- This shaft turns in an air-cooled router spindle motor, carrying the rotor and gripping the cutter. 5,000 a year.
- Positions in mm from the front bearings' rear face, plus toward the tool.
- Front bearings: two 7005, bore 25, 0 to 24. Locknut M25×1.5, 24 to 35.
- Rear bearings: two 7002, bore 15, −130.5 to −148.5. The fan clamps them: 15 mm pilot to −153.5, left-hand M14×1 to −162.5.
- Rotor core, bore 18.015, −25.5 to −107.5; copper end rings, bore 20, stand 7 off each end. Balance ring, bore 18, −114.5 to −121.5. All fit from behind; front balancing is done on the shaft.
- ER20 collet, ISO 15488: mouth at 65.5, shanks 40 deep. Right-hand M25×1.5 nut, back to 51.3; 21 mm spanner behind it.
- 24,000 rpm, 0.88 N m. At 76.7: 300 N sideways, 200 N axially either way. Taper runout 0.01.
- Dust and chips.

The shaft must hold a cutter within 0.01 mm and carry a rotor between two bearing pairs. It is 42CrMo4, turned and milled, with taper and flats induction hardened against wear.

- **Strength.** The side load puts 300 × 64.7 / 151.5 = 128 N on the rear pair. At the 17.4 mm undercut under the core's front end this gives 128 × 114 / 517 = 28 MPa, so stiffness and fits set the diameters.
- **Rotor seat.** It is 18.04 mm, 0.025 tight in the core. Everything behind it is smaller, so core and balance ring pass. A 19.5 mm step stops the core and fits inside the end ring.
- **Balance.** The 28 mm diameter ahead of the cage gives metal to remove.
- **Grinding.** Undercuts 2 mm wide let the wheel run out at three shoulders. Journals and taper are ground on one axis with the rotor on, for runout.
- **Nose.** The flats lie from 36 to 46, clear of locknut and collet nut.

The model, in FreeCAD:

```python
"""Shaft."""

import FreeCAD as App
import Part
from FreeCAD import Vector
from math import dist, radians, tan

SHRINK = 0.04
JOURNAL_FIT = 0.002
EDGE = 0.5
LEAD_IN = 2
UNDERCUT = 0.6
UNDERCUT_W = 2
UNDERCUT_R = 0.5
MOUTH_FRONT = 8
CARRIER_L = 149
FRONT_BORE, FRONT_W = 25, 12
REAR_BORE, REAR_W = 15, 9
FRONT_SET, REAR_SET = 2 * FRONT_W, 2 * REAR_W
FRONT_JOURNAL, REAR_JOURNAL = FRONT_BORE + JOURNAL_FIT, REAR_BORE + JOURNAL_FIT
FLANGE_T = 9
SPIGOT_L, SHOULDER_T = 8.5, 2.5
SEAT_Z = SHOULDER_T - SPIGOT_L
STACK_L = 82
CUFF = 3
HEAD_L = 17
HEAD_GAP = 3
STACK_DEPTH = SPIGOT_L + HEAD_GAP + HEAD_L + CUFF  # behind the carrier's front face
ROTOR_BORE = 18
END_RING_L = 7
CAGE_GAP = 0.5
BALANCE_D = 28
BALANCE_L = 7
ER_MOUTH = 20
ER_TAPER = 8
ER_THREAD = 25
ER_BORE, ER_DEPTH = 14, 42
CAP_T = 2
FAN_GAP = 2.5
FAN_BOSS_L = 6
FAN_PILOT_L = 5
FAN_THREAD = 14
CARRIER_AT = -MOUTH_FRONT
COLLAR_AT = CARRIER_AT + SEAT_Z
STACK_AT = CARRIER_AT - STACK_DEPTH - STACK_L
HEAD_AT = STACK_AT - CUFF - HEAD_L
REAR_SET_AT = HEAD_AT - HEAD_GAP
REAR_AT = CARRIER_AT - CARRIER_L
REAR_FACE_AT = REAR_AT - FLANGE_T
FAN_AT = REAR_FACE_AT - CAP_T - FAN_GAP
TIP_Z = 65.5
NOSE_THREAD_L = 17.5
NECK_D = 23
FLATS = 21
FLAT_Z = 41
FLAT_L = 10
LOCK_Z, LOCK_L, RELIEF_D, COLLAR_D, COLLAR_L = 34, 8, 22.8, 30, 3
CORE_STOP_D, WAIST_D, FAN_RELIEF_D, CENTRE_L = 19.5, 17.8, 12.6, 4
CORE_Z = STACK_AT + STACK_L - COLLAR_AT
COLLAR_Z = CORE_Z + END_RING_L + CAGE_GAP
WAIST_Z = STACK_AT - END_RING_L - BALANCE_L - COLLAR_AT
REAR_Z = REAR_SET_AT - COLLAR_AT
FAN_Z = REAR_Z - REAR_SET - FAN_PILOT_L
END_Z = FAN_AT - FAN_BOSS_L - COLLAR_AT
UNDERCUTS = (FRONT_BORE, 0), (ROTOR_BORE, CORE_Z - UNDERCUT_W), (REAR_BORE, REAR_Z - UNDERCUT_W)
TAPER_L = (ER_MOUTH - ER_BORE) / 2 / tan(radians(ER_TAPER))


def rise(length, angle):
    """What a diameter grows by over a length, at this angle a side."""
    return 2 * length * tan(radians(angle))


def chamfered(rows):
    """(radius, z) corners from (diameter, z) rows; a third number chamfers that corner."""
    points, corners = [(row[0] / 2, row[1]) for row in rows], []
    for i, (row, p) in enumerate(zip(rows, points)):
        if len(row) == 2:
            corners.append(p)
            continue
        for q in (points[i - 1], points[(i + 1) % len(points)]):
            corners.append(tuple(a + (b - a) * row[2] / dist(p, q) for a, b in zip(p, q)))
    return corners


def half_section(*rows):
    """The section of a turned piece, ready to revolve."""
    points = [Vector(x, 0, z) for x, z in chamfered(rows)]
    return Part.Face(Part.makePolygon(points + points[:1]))


def undercut_ring(d, z):
    """The ring that an undercut takes from a journal of this diameter, up from z."""
    r = (d - UNDERCUT) / 2
    base = Vector(0, 0, z)
    ring = Part.makeCylinder(r + UNDERCUT_W, UNDERCUT_W, base).cut(Part.makeCylinder(r, UNDERCUT_W, base))
    return ring.makeFillet(UNDERCUT_R, [e for e in ring.Edges if isinstance(e.Curve, Part.Circle)])


AXIS = Vector(0, 0, 1)
seat, thread, lead = ROTOR_BORE + SHRINK, TIP_Z - NOSE_THREAD_L, (ER_THREAD - NECK_D) / 2
shaft = half_section(
    (0, TIP_Z), (ER_THREAD, TIP_Z, lead), (ER_THREAD, thread + lead), (NECK_D, thread),
    (NECK_D, LOCK_Z), (ER_THREAD, LOCK_Z - lead), (ER_THREAD, LOCK_Z - LOCK_L),
    (RELIEF_D, LOCK_Z - LOCK_L), (RELIEF_D, FRONT_SET - 1), (FRONT_JOURNAL, FRONT_SET - 1, EDGE),
    (FRONT_JOURNAL, 0), (COLLAR_D, 0, EDGE), (COLLAR_D, -COLLAR_L), (BALANCE_D, -COLLAR_L - lead), (BALANCE_D, COLLAR_Z, EDGE),
    (CORE_STOP_D, COLLAR_Z), (CORE_STOP_D, CORE_Z), (seat, CORE_Z), (seat, WAIST_Z), (WAIST_D, WAIST_Z - LEAD_IN),
    (WAIST_D, REAR_Z), (REAR_JOURNAL, REAR_Z), (REAR_JOURNAL, FAN_Z + 1, EDGE), (FAN_RELIEF_D, FAN_Z + 1), (FAN_RELIEF_D, FAN_Z - 1),
    (FAN_THREAD, FAN_Z - 1), (FAN_THREAD, END_Z, 0.7), (rise(CENTRE_L, 30), END_Z), (0, END_Z + CENTRE_L),
).revolve(Vector(0, 0, 0), AXIS, 360)

for d, z in UNDERCUTS:
    shaft = shaft.cut(undercut_ring(d, z))

floor = TIP_Z - ER_DEPTH
bore = half_section(
    (0, TIP_Z), (ER_MOUTH, TIP_Z), (ER_BORE, TIP_Z - TAPER_L), (ER_BORE, floor), (0, floor - 0.3 * ER_BORE),
).revolve(Vector(0, 0, 0), AXIS, 360)
shaft = shaft.cut(bore)

for x in (FLATS / 2, -FLATS / 2 - NECK_D):
    shaft = shaft.cut(Part.makeBox(NECK_D, NECK_D, FLAT_L, Vector(x, -NECK_D / 2, FLAT_Z - FLAT_L / 2)))

result = shaft.removeSplitter()
Part.show(result)
```
